The belt of a punch press is tensioned by sliding its 66 kg motor sideways on a fixed shelf, and this part carries the motor there. All distances run forward from the shelf's rear edge: the IEC 132M feet, 16 mm thick and 256 mm wide, cover 26 to 260 mm and have holes for M10 x 30 bolts at 54 and 232 mm, 216 mm apart; the 20 mm shelf has slots for M12 bolts at 25 and 100 mm, 200 mm apart, which give 50 mm of travel each way. The belt pulls along the slots with up to 3.3 kN at shaft height, 132 mm above the soles of the feet, everything must pass a frame opening 440 mm wide, and 100 are needed a year.

Two bolt patterns meet in one plate, and neither leaves room for nuts: the motor's feet reach over the shelf bolts, and the underside has to slide. So all eight holes are tapped in the plate. The motor's bolts come from above, the shelf's from below.

15 mm of S235 gives both enough thread. An M10 x 30 passes the 16 mm foot and ends 1 mm short of the shelf. An M12 x 35 with a 3 mm washer passes the shelf and ends 3 mm short of the feet.

Clamped with about 30 kN each, at a friction of 0.15, the four M12 hold 4 x 30 x 0.15 = 18 kN against the belt's 3.3.

The plate is 280 mm wide and 270 mm long. At either end of its travel, 30 mm remain to the side of the frame opening. A flat shape like this is laser-cut, tapped and powder-coated, with no tooling.

CAD program (CadQuery, mm):

```python
"""Motor plate, in the machine's coordinates.

y runs to the rear: the shelf's rear edge lies at y = 400, so a distance forward from it is 400 - y.
The shelf's middle is at x = -1000 and its top at z = 1600.
"""

import cadquery as cq


def pair(pitch, middle=0):
    return middle - pitch / 2, middle + pitch / 2


MOTOR_X = -1000
SHELF_Z = 1600
SHELF_END = 400
MOTOR_PLATE_T = 15
MOTOR_PLATE_W = 280
MOTOR_SHOULDER_Y = 435
MOTOR_FOOT_SCREWS = [(x, MOTOR_SHOULDER_Y + y) for x in pair(216) for y in (-89, -89 - 178)]  # IEC 132M feet
MOTOR_PLATE_SCREWS = [(x, y) for x in pair(200) for y in (300, 375)]

result = (
    cq.Workplane("XY", origin=(MOTOR_X, 0, SHELF_Z))
    .center(0, (130 + SHELF_END) / 2)
    .rect(MOTOR_PLATE_W, SHELF_END - 130)
    .extrude(MOTOR_PLATE_T)
    .edges("|Z")
    .fillet(8)
    .faces(">Z")
    .workplane(origin=(MOTOR_X, 0, SHELF_Z))
    .pushPoints(MOTOR_PLATE_SCREWS)
    .hole(12)
    .faces(">Z")
    .workplane(origin=(MOTOR_X, 0, SHELF_Z))
    .pushPoints(MOTOR_FOOT_SCREWS)  # IEC 132M base
    .hole(10)
)
```
